The camera of a drone sits in a short plastic barrel that is open at one side. A cover must close it, hold the camera and get rid of its heat.
- Datum: the point where roll and pitch axes meet; x along the pitch axis. The barrel ends at x = −28, 52 mm outside diameter.
- Barrel screws: two 2.2 mm tapping screws, heads 4.2 mm, 20 mm above and below the pitch axis when the camera is level.
- Camera: its flat back lies against the cover's inner face; two M2.5 threads, 8 mm above and below the axis, in line with the barrel screws, screw heads 4.5 mm.
- Heat: 3 W, into open air.
- The head rolls 45° each way under a frame whose underside is 46 mm above the roll axis, with screw heads down to 43.5 mm.
- Mass should be low, since motors must hold the head still.
- 50 a year, dry outdoor use.

Heat decides the material: I mill the cover from 6061 aluminium and anodise it. The camera bolts straight to a 2 mm base, so its heat has a short way out.

Six fins, 1.5 mm thick and 10 mm high, raise the surface from 21 cm² for a bare disc to about 70 cm². In still air, which takes about 10 W/m²K, 3 W then warm the cover by 3 / (10 × 0.0070) = 43 K. The camera's temperature still has to be measured.

An even number of fins leaves a slot across the middle. All four screws stand in that slot, and its 6 mm width clears their heads. The other slots have the same width, so one cutter makes them all.

The outer edge needs care. At 45° of roll a square edge, 40 mm out and 26 mm from the pitch axis, would rise to 46.7 mm and strike the frame. A 6 mm bevel brings the highest point down to about 42.4 mm, which also passes under the screw heads.

The model, in OpenSCAD:

```openscad
// Camera cover. Closes the barrel, and is the camera's heat sink; z points outward.
// The origin is the middle of the barrel's open end, at x = -28 from the datum; z runs along the datum's -x, and x points up when the camera is level.

$fn = 96;
eps = 0.01;

BARREL_D = 52;
CAMERA_SCREWS = [[0, 8], [0, -8]];  // [y, x]
COVER_SCREWS = [[0, 20], [0, -20]];
// the camera lies on it in thermal paste, about 43 K over still air; the bevel clears the frame in roll
COVER_T = 2;
COVER_FINS = 6;
COVER_FIN = [1.5, 10];  // thickness, height
COVER_SLOT = 6;
COVER_BEVEL = 6;
CLEAR = [[2.2, 2.5], [2.5, 2.9], [2.9, 3.2], [3, 3.4], [4, 4.5], [5, 5.5]];

COVER_H = COVER_T + COVER_FIN[1];
COVER_FIN_Y = [for (k = [0 : COVER_FINS - 1]) (k - (COVER_FINS - 1) / 2) * (COVER_FIN[0] + COVER_SLOT)];

module envelope() {
    rotate_extrude()
        polygon([
            [0, 0],
            [BARREL_D / 2, 0],
            [BARREL_D / 2, COVER_H - COVER_BEVEL],
            [BARREL_D / 2 - COVER_BEVEL, COVER_H],
            [0, COVER_H]
        ]);
}

module plate_and_fins() {
    translate([-BARREL_D, -BARREL_D, -eps])
        cube([2 * BARREL_D, 2 * BARREL_D, COVER_T + eps]);
    for (y = COVER_FIN_Y)
        translate([-BARREL_D, y - COVER_FIN[0] / 2, -eps])
            cube([2 * BARREL_D, COVER_FIN[0], COVER_H + 2 * eps]);
}

module screw_holes(screws, d) {
    for (s = screws)
        translate([s[1], s[0], -eps])
            cylinder(d = lookup(d, CLEAR), h = COVER_T + 2 * eps);
}

module cover() {
    difference() {
        intersection() {
            envelope();
            plate_and_fins();
        }
        screw_holes(COVER_SCREWS, 2.2);
        screw_holes(CAMERA_SCREWS, 2.5);
    }
}

cover();
```
